Insulation is needed between copper coils and the steel slots of a motor core, fed from a 380 V drive. There are 18 slots per motor, so 90,000 pieces a year.

Slot, measured from the motor's axis: it starts at 54 mm, where it is 8.9 mm wide, and widens evenly to 14.9 mm at its floor at 71 mm. The floor's corners have R1.5. The core is 90 mm long with sharp stamped edges at both ends, and the coils run straight for 6.5 mm beyond them before they bend. A separate wedge closes the mouth and laps the insulation from inside. The winding is expected to reach 120 °C and is varnished afterwards. Copper needs the space, so keep it thin.

Film is the thinnest dependable barrier, and polyester stands 120 °C with a little in hand. The supply's peak is 380 x 1.414 = 537 V, and the drive's pulses can reach twice that at the motor's end of a long cable, about 1,070 V. At 0.25 mm the film withstands over 10 kV, which is ample, and still holds its shape when folded. Blanks are cut on a steel-rule die and folded hot over a form, a cheap tool for a flat shape.

The liner is a U that follows the slot's floor and both flanks up to 54 mm, right under the tooth tips, so no flank is left bare and the wedge has a full leg to lap. Its outer corners have the slot's R1.5, so it lies flat against the steel and wastes no room.

It is 96 mm long and stands out 3 mm at each end. That keeps the wires off the stamped edge, and it ends well before the coils bend and could tear it.

The part in CadQuery (millimetres):

```python
"""Slot liner."""

import math
import cadquery as cq

SHEET, SHEETS = 0.5, 180
STACK = SHEET * SHEETS
SLOTS = 18
TOOTH_W = 10
SLOT_SHOULDER, SLOT_FLOOR, SLOT_R = 54, 71, 1.5  # from the axis
LINER_T, LINER_CUFF = 0.25, 3
SLOT_STEP = 360 / SLOTS


def lean(depth, angle):
    return depth * math.tan(math.radians(angle))


def slot_side(x, inset=0):
    """Half the width of a stator slot at x from the axis, between teeth with parallel flanks."""
    return lean(x, SLOT_STEP / 2) - (TOOTH_W / 2 + inset) / math.cos(math.radians(SLOT_STEP / 2))


def slot_film(back, tips, thickness, radius, inset, cuff):
    """Film folded to a U, inset from the slot's flanks. back and tips: where its back lies and its legs end, from the axis."""
    inner_back, inner_tips = back - thickness, tips + thickness * math.sin(math.radians(SLOT_STEP / 2))
    upper = [(back, slot_side(back, inset)), (tips, slot_side(tips, inset)),
             (inner_tips, slot_side(inner_tips, inset + thickness)), (inner_back, slot_side(inner_back, inset + thickness))]
    return (
        cq.Workplane("XY")
        .polyline(upper + [(x, -y) for x, y in upper[::-1]])
        .close()
        .extrude(STACK / 2 + cuff, both=True)
        # the inner corners first: the outer rounding would cut through a sharp one
        .edges("|Z").edges(">>X[-2]").fillet(radius - thickness)
        .edges("|Z").edges(">X").fillet(radius)
    )


LINER = (SLOT_FLOOR, SLOT_SHOULDER, LINER_T, SLOT_R, 0, LINER_CUFF)

result = slot_film(*LINER)
```
